At the nose of a rock-bolting feed, a rotary actuator works a jaw that holds the bolt. This part stands the actuator on the feed's side rail.

- Datum: the beam's centre line and underside; y sideways, z up.
- Rail: box tube 80 mm high, centred on z = 88, with its outer face at y = −125. The part is welded to that face.
- Actuator seat: a flat plate, 240 mm wide, centred on y = −300, with its underside at z = 390.
- A sliding cradle passes between z = 135 and 240. Its body reaches y = −155, and its bolt heads, which lie above z = 150, reach y = −160. Keep at least 10 mm clear.
- Load: 2 kNm from the actuator, 2.5 at relief, about an axis along the beam; 39 kg of weight. The jaw grips 300 mm from the shaft's axis and 250 mm beyond the shaft's front bearing; the post stands 370 mm behind that bearing. So the grip also presses the actuator down, with 2.5 / 0.3 × 250 / 370 = 5.6 kN at relief.
- Six a year.

The actuator's torque acts in the plane across the beam, so a flat plate in that plane carries it edgewise. It is 20 mm S355, laser cut.

The post leaves the rail with a root 64 mm high, from z = 56 to 120. It passes below and outside the cradle, then rises to z = 390. Its inner edge starts at y = −175 and leans outwards, so the cradle's bolt heads clear it by 15 mm. The root's upper edge passes 10 mm below the cradle's lower corner. The top is 210 mm wide, centred under the actuator at y = −300.

The root is the post's weakest place. At relief, the actuator's 2.5 kNm, the weight's 0.07 and the grip's 5.6 kN × 0.175 m = 0.98 add up to 3.55 kNm. On 20 × 64²/6 = 13,650 mm³ that gives about 260 MPa, against a yield of 345 at this thickness. Fillet welds along the two sides alone, with a throat of 6 mm, would stand at about 430 MPa, so the root must be bevelled from both sides and welded through its full thickness. Even then the rail's wall, only 6 mm thick, is too weak as drawn. It is sheared all round the root: 3.55 kNm on 2 × 6 × 64²/6 + 20 × 6 × 64 = 15,900 mm³ gives about 225 MPa, and S355 yields in shear at about 205. So a pad 12 mm thick, 64 high and 60 along the rail must be welded all round to the rail's face, and the root cut 12 mm shorter to stand on it. The pad spreads the load from 20 mm of the rail to at least 44, which brings the wall down to about 140 MPa. The two outer corners, where the post turns upwards, have a radius of 40 mm.

The model, in build123d:

```python
"""Clamp post, drawn flat: X here is the brief's y, Y is its z, and Z runs along the beam from the middle of the plate."""

from collections import namedtuple
from build123d import *

Z = Vector(0, 0, 1)
Tube = namedtuple("Tube", "w h wall length")
Rotary = namedtuple("Rotary", "d length foot_x foot_z foot_bolts flange circle bolt pilot")
SLEW_DRIVE = Rotary(140, 300, 170, 90, (110, 190), 190, 150, 16, 50)
WEB_Y = 75
HEAD_T = 20
SIDE_RAIL = Tube(50, 80, 6, 4400)
SIDE_RAIL_Z = 88
CLAMP_AT = (-300, 500)


def outline(*corners):
    """A closed sketch through corners (x, y) or (x, y, fillet radius)."""
    with BuildSketch() as sketch:
        with BuildLine():
            Polyline(*[c[:2] for c in corners], close=True)
        make_face()
        for corner in corners:
            if len(corner) == 3:
                fillet(sketch.vertices().sort_by_distance((*corner[:2], 0))[0], corner[2])
    return sketch.sketch


def plate(sketch, thickness):
    extrude(Pos(0, 0, -thickness / 2) * sketch, thickness, dir=Z)


def rail_post(*top):
    """A plate that stands on the far side rail and reaches round the cradle."""
    face = -WEB_Y - SIDE_RAIL.w
    plate(outline((face, SIDE_RAIL_Z - 32), (face, SIDE_RAIL_Z + 32), (-175, SIDE_RAIL_Z + 40, 8), *top, (-370, 250, 40), (-240, SIDE_RAIL_Z - 32, 40)), HEAD_T)


with BuildPart() as piece:
    y, top = CLAMP_AT[0], CLAMP_AT[1] - SLEW_DRIVE.foot_z - HEAD_T
    rail_post((y + 105, top), (y - 105, top))

result = piece.part
```
